- Carries the power board in the dry aft bay of an underwater vehicle.
- Datum: the aft end of two rails, 130 mm long, plus forward; y from the centreline, plus to port.
- It lies on the rails, which are 6 mm square with middles at y = ±26.5 and M3 threads at 16 and 114 mm.
- The board stands on four 10 mm standoffs with M2.5 threads, at 77 and 123 mm, y = ±19.5. It carries up to 25 A for the motor.
- The battery's two 3 mm leads run aft below the tray and must turn up to the board's plug at 34 mm, in a bend that reaches aft to about 13 mm. They lie 7.2 mm apart, about y = -12.
- An end disc stands at 0 and a servo frame at 129 mm. The tube's bore leaves 32 mm to each side at this height.
- 5 a year.

A board with 25 A on it should not stand over bare metal, so the tray is phenolic laminate: an insulator, stiff, and cheap to rout from flat sheet in fives.

It is 2 mm thick and 59 mm wide, just the width over both rails, so they support its long edges. It is 124 mm long, and stays 3 mm clear of the end disc and 2 mm clear of the servo frame. Holes of 3.4 mm match the rails' threads and leave a little float. Four of 2.9 mm take the standoffs' screws from below.

The aft window, 28 x 15 mm, lets the two battery leads bend up to their plug without going round the tray's edge, where the tube leaves no room. The larger one, 56 x 26 mm under the board, takes out weight and lies between the standoffs. All window corners have a 4 mm radius, which a router cutter leaves easily and which keeps the laminate from cracking there.

The model, in FreeCAD:

```python
"""Aft tray."""

import FreeCAD as App
import Part
from FreeCAD import Vector

WING_X = 500
CLEARANCE = {2: 2.4, 2.5: 2.9, 3: 3.4, 4: 4.5}
SPIGOT_L = 25
COLLAR_L = 48
WING_FLANGE_T = 5
WING_CRADLE_X = COLLAR_L / 2 + SPIGOT_L
RAIL = 6
RAIL_Y = 26.5
RAIL_POCKET = 1
RAIL_SCREW_X = 16
AFT_RAIL_L = 130
RAIL_X = WING_CRADLE_X + WING_FLANGE_T - RAIL_POCKET  # the rails' inner ends from the wing axis
TRAY_W, TRAY_T, TRAY_END = 2 * RAIL_Y + RAIL, 2, 3
STANDOFF_Y = 19.5
corners = lambda xs, y: [(x, side * y) for x in xs for side in (-1, 1)]
POWER = (406, corners((-12, 34), STANDOFF_Y))  # x, holes
AFT_BOARDS = [POWER]
XT60_AT = (-40, -12)


def rail_screws_x(length):
    return [RAIL_SCREW_X, length - RAIL_SCREW_X]


AFT_TRAY_X = WING_X - RAIL_X - AFT_RAIL_L


def standoffs(boards):
    return [(board_x + x, y) for board_x, holes in boards for x, y in holes]


def rounded_plate(x, y, long, wide, radius):
    """A plate of the tray's thickness centred on (x, y), with rounded corners."""
    box = Part.makeBox(long, wide, TRAY_T, Vector(x - long / 2, y - wide / 2, 0))
    upright = [e for e in box.Edges if e.BoundBox.ZLength > TRAY_T / 2]
    return box.makeFillet(radius, upright)


start = AFT_TRAY_X
length = AFT_RAIL_L
screws = standoffs(AFT_BOARDS)
windows = [(338, XT60_AT[1], 28, 15), (408, 0, 56, 26)]

plate = rounded_plate(length / 2, 0, length - 2 * TRAY_END, TRAY_W, 2)
cuts = []
for x, y in corners(rail_screws_x(length), RAIL_Y):
    cuts.append(Part.makeCylinder(CLEARANCE[3] / 2, TRAY_T, Vector(x, y, 0)))
for x, y in screws:
    cuts.append(Part.makeCylinder(CLEARANCE[2.5] / 2, TRAY_T, Vector(x - start, y, 0)))
for x, y, long, wide in windows:
    cuts.append(rounded_plate(x - start, y, long, wide, 4))

result = plate.cut(cuts)
Part.show(result)
```
